- Carries a toy car's tilting solar panel and hides its two 0.7 mm leads. Heights are from its seat on the car.
- Car: bore 10.6 mm, 10 deep. A spring bead at the back, 4.55 in radius, sits about 8.4 below the seat; it should give friction and release at about 10 N.
- Under the bore, from 10.2 to 13 below, a fixed stop at the front starts at 4 mm radius. It lets a 2.8 mm wide feature turn 150° each way.
- Panel's cup: grips an 11.8 mm ball centred 26 above. It must tip 34° every way; its jaws then reach within 3.7 mm of the axis. Inside are four ribs, 1.2 thick, at 45° to the jaws. Twist must end at 28° each way, within 7.15 mm radius.
- Connector socket, 4.5 x 5.9 x 6 mm, mouth 10 below the seat.
- Twist by hand: 0.45 N m.
- Needed: 100,000 a year.

The leads must never be wound up, so both turning joints end on this part. A tooth 2.8 mm wide under the foot meets the car's stop. At 450 / 4.6 = 98 N on 1.2 x 2.6 mm it sees 31 MPa. A heel 4.6 mm wide, inside the stop's radius, backs it. Two 2.4 mm studs on the ball meet the cup's ribs.

The plug is 10.4 mm across, with a groove 0.45 mm deep whose 45° flank lets the bead ride out. Above the seat the mast is 11.2 mm across, then narrows to a 7.1 mm neck, which gives the cup its tilt. With a bore of about 4 mm the neck sees some 7 MPa in torsion.

A 7.8 mm bore from the foot takes the socket between four ribs. It narrows through the neck and opens as a funnel in the ball, so that the leads bend gently. It is moulded ABS, in halves that part on the axis, with a slide from each end.

The model, in CadQuery:

```python
"""Mast. About z, the ball's centre at the origin."""

import math
import cadquery as cq

RIB_GRIP = 0.04
MAST_D = 11.2
MAST_PLUG = 10.4
MAST_BORE = 7.8
MAST_SEAT = 35
MAST_FOOT = 25
MAST_GROOVE, MAST_GROOVE_DEPTH = 26.2, 0.45  # its lower edge
TOOTH_W = 2.8
TOOTH_H = 3
HEEL_X, HEEL_W = 2.5, 4.6  # a heel beside the connector backs the tooth, and runs on up the bore as a flat
STOP_R, STOP_PLAY = 4, 0.2  # the stop's inner face, and its play to the heel and the mast's foot
MAST_CONE, NECK_D = (48.3, 53), 7.1
BALL_Z, BALL_D, BALL_TOP = 61, 11.8, 4.8
WIRE_BORE = 3.8
FUNNEL_D = 5.6
TRUNNION_D = 2.4
TRUNNION_H = 0.95
PH_SOCKET = (4.5, 5.9, 6)


def across(side_view, y0=-40, y1=40):
    """A face drawn in x and z, carried from y0 to y1."""
    return cq.Workplane("XZ", origin=(0, y1, 0)).polyline(side_view).close().extrude(y1 - y0)


def turned(profile):
    """A solid of revolution about z from (r, z) corners."""
    return cq.Workplane("XZ").polyline(profile).close().revolve(360, (0, 0, 0), (0, 1, 0))


def block(x0, x1, y0, y1, z0, z1, angle=0):
    """A box that narrows from z0 toward z1 by the angle."""
    shrink = 2 * abs(z1 - z0) * math.tan(math.radians(angle))
    return (
        cq.Workplane("XY", origin=((x0 + x1) / 2, (y0 + y1) / 2, z0))
        .rect(x1 - x0, y1 - y0)
        .workplane(offset=z1 - z0)
        .rect(x1 - x0 - shrink, y1 - y0 - shrink)
        .loft(ruled=True)
    )


def mast_bores():
    """The way of the leads: a funnel in the ball, and a bore from the foot, whose four ribs grip the socket and stop it."""
    foot, (low, high), bore = MAST_FOOT - BALL_Z, (z - BALL_Z - 0.4 for z in MAST_CONE), MAST_BORE / 2
    tip, stop, neck = foot - TOOTH_H, foot + PH_SOCKET[2], WIRE_BORE / 2 + 0.1
    lower = turned([(0, tip), (bore + 0.02, tip), (bore - 0.25, low), (neck, high), (WIRE_BORE / 2, -3), (0, -3)])
    flat = [(bore + 1, tip), (HEEL_X + 0.5, tip), (HEEL_X, tip + 0.7), (HEEL_X - 0.3, high), (bore + 1, high)]
    lower = lower.cut(across(flat))
    for turn, size, ledge in ((0, PH_SOCKET[0], 0), (90, PH_SOCKET[1], 0.5)):
        face = size / 2 - RIB_GRIP
        profile = [
            (bore + 1, foot), (face + 0.5, foot), (face, foot + 0.6), (face, stop),
            (face - ledge, stop + 0.1), (neck + 0.02, high), (bore + 1, high),
        ]
        rib = across(profile).intersect(block(0, 9, -0.75, 0.75, high, foot, 0.5))
        for k in (0, 180):
            lower = lower.cut(rib.rotate((0, 0, 0), (0, 0, 1), turn + k))
    funnel = turned([(0, -3), (WIRE_BORE / 2, -3), (FUNNEL_D / 2 - 0.1, -1), (FUNNEL_D / 2, BALL_TOP), (0, BALL_TOP)])
    return lower, funnel


r, plug, ball = MAST_D / 2, MAST_PLUG / 2, BALL_D / 2
foot, groove, seat, low, high = (z - BALL_Z for z in (MAST_FOOT, MAST_GROOVE, MAST_SEAT, *MAST_CONE))
waist, end = plug - MAST_GROOVE_DEPTH, foot - TOOTH_H + STOP_PLAY
throat = (NECK_D / 2, -math.sqrt(ball ** 2 - (NECK_D / 2) ** 2))
crown = (math.sqrt(ball ** 2 - BALL_TOP ** 2), BALL_TOP)

mast = (
    cq.Workplane("XZ")
    .polyline([
        (0, foot), (plug - 0.6, foot), (plug, foot + 0.9), (plug, groove),
        (waist, groove + MAST_GROOVE_DEPTH), (waist, groove + 0.9), (plug, groove + 1.6),
        (plug, seat), (r, seat), (r, low), (NECK_D / 2, high), throat,
    ])
    .threePointArc((ball, 0), crown)
    .lineTo(0, BALL_TOP)
    .close()
    .revolve(360, (0, 0, 0), (0, 1, 0))
)
mast = mast.edges("%CIRCLE").filter(lambda e: low - 0.1 < e.Center().z < high + 0.1).fillet(3)

tooth = turned([(0, end), (plug - 0.5, end), (plug, end + 0.7), (plug, foot + 1), (0, foot + 1)])
heel = cq.Workplane("XY", origin=(0, 0, end)).circle(STOP_R - STOP_PLAY).extrude(foot + 1 - end)
for shape, width in ((tooth, TOOTH_W), (heel, HEEL_W)):
    mast = mast.union(shape.intersect(block(1, 9, -width / 2, width / 2, end - 1, foot + 2)))

trunnions = (
    cq.Workplane("XZ", origin=(0, ball + TRUNNION_H, 0))
    .circle(TRUNNION_D / 2)
    .extrude(2 * (ball + TRUNNION_H))
    .faces("|Y")
    .edges()
    .chamfer(0.2)
)
mast = mast.union(trunnions)

for bore in mast_bores():
    mast = mast.cut(bore)

result = mast
```
